A robot's waist turns 180° either way. To allow that, a dog on the turret pushes a loose block along a rod before the block meets a crush tube. Design that block. Datum: rod axis at mid-travel; x away from the waist, y up, z along the rod.

- Rod: Ø24.9, hardened.
- Crush tubes: Ø36 outside, Ø31 inside, round the rod, their ends at z = ±52.
- Dog: 26 thick along z, lower edge at y = 22, bearing at x = −18. Its boss begins at y = 38.
- Turret's skirt: sweeps over the block with its lower edge at y = 22, and its inner face at x = 4.5 where it crosses z = 0.
- With the block against a tube, the dog's middle must be 5 mm past z = 0.
- Room: x = ±25, whose walls may guide the block, the one on the waist's side only up to y = −16; floor at y = −34.
- In a crash the dog pushes with about 75 kN: 62 from the tube, the rest friction.
- Oil mist. 400 a year.

The dog pushes above the rod, so the block wants to tip. I make it 46 mm long on the rod, which leaves 29 mm of travel each way. A tongue 22 thick then puts the dog's middle 29 − 11 − 13 = 5 mm past centre, as asked.

The body is 47 wide, 1.5 mm clear of each wall, so it can barely turn on the rod. It runs from y = −26 to 18 and covers the whole end of a tube. The tongue is 18 wide and rises to y = 34: 12 mm of overlap with the dog, 4 mm under its boss.

It is sawn from 42CrMo4 plate, quenched and tempered, and milled; a flame cut could crack this steel. The tongue is hardened where the dog strikes, but not at its root, which must stay tough. The Ø25 hole is reamed afterwards.

The root is the weak place: 75,000 × 10 / 1,452 = 517 MPa by simple bending, with its radii left out. Shear adds 75,000 / 396 = 189, which makes √(517² + 3 × 189²) = 612 MPa in all. C45 this thick yields at about 370 even when quenched and tempered, so a tongue of it would bend in a full crash, and the dog might slip past it. 42CrMo4 yields at about 650, which leaves 6%. The root's edges at z = ±11, where the bending peaks, could crack if they were sharp. They have a 3 mm radius, which stays 1 mm below the dog. The tongue may still take a set in a full crash, so the slider is checked whenever a tube is changed.

CAD program (CadQuery, mm):

```python
"""Stop slider."""

import cadquery as cq

STOP_HEIGHT = 52
ROD_HEIGHT = 34
SLIDER, TONGUE = (47, 26, 46), (18, 16, 22)  # width, depth under the rod, length; width, height, thickness
TONGUE_ROOT = 3  # radius where the dog bends the tongue; it ends 1 below the dog
SLIDER_HOLE = 25  # reamed, through

# About the rod; the tongue stands on the waist's side, at -x.
half, top = SLIDER[0] / 2, STOP_HEIGHT - ROD_HEIGHT
outline = [
    (-half, -SLIDER[1]),
    (half, -SLIDER[1]),
    (half, top),
    (TONGUE[0] - half, top),
    (TONGUE[0] - half, top + TONGUE[1]),
    (-half, top + TONGUE[1]),
]

# what is milled off before and behind the tongue, seen along x
room = (
    cq.Workplane("YZ")
    .moveTo(top, TONGUE[2] / 2)
    .rect(SLIDER[2], SLIDER[2], centered=False)
    .extrude(SLIDER[0], both=True)
    .edges("|X and <Y and <Z")
    .fillet(TONGUE_ROOT)
)

result = (
    cq.Workplane("XY")
    .polyline(outline)
    .close()
    .extrude(SLIDER[2] / 2, both=True)
    .edges("|Z")
    .fillet(3)
    .cut(room)
    .cut(room.mirror("XY"))
    .faces(">Z")
    .workplane(origin=(0, 0, 0))
    .hole(SLIDER_HOLE)
)
```
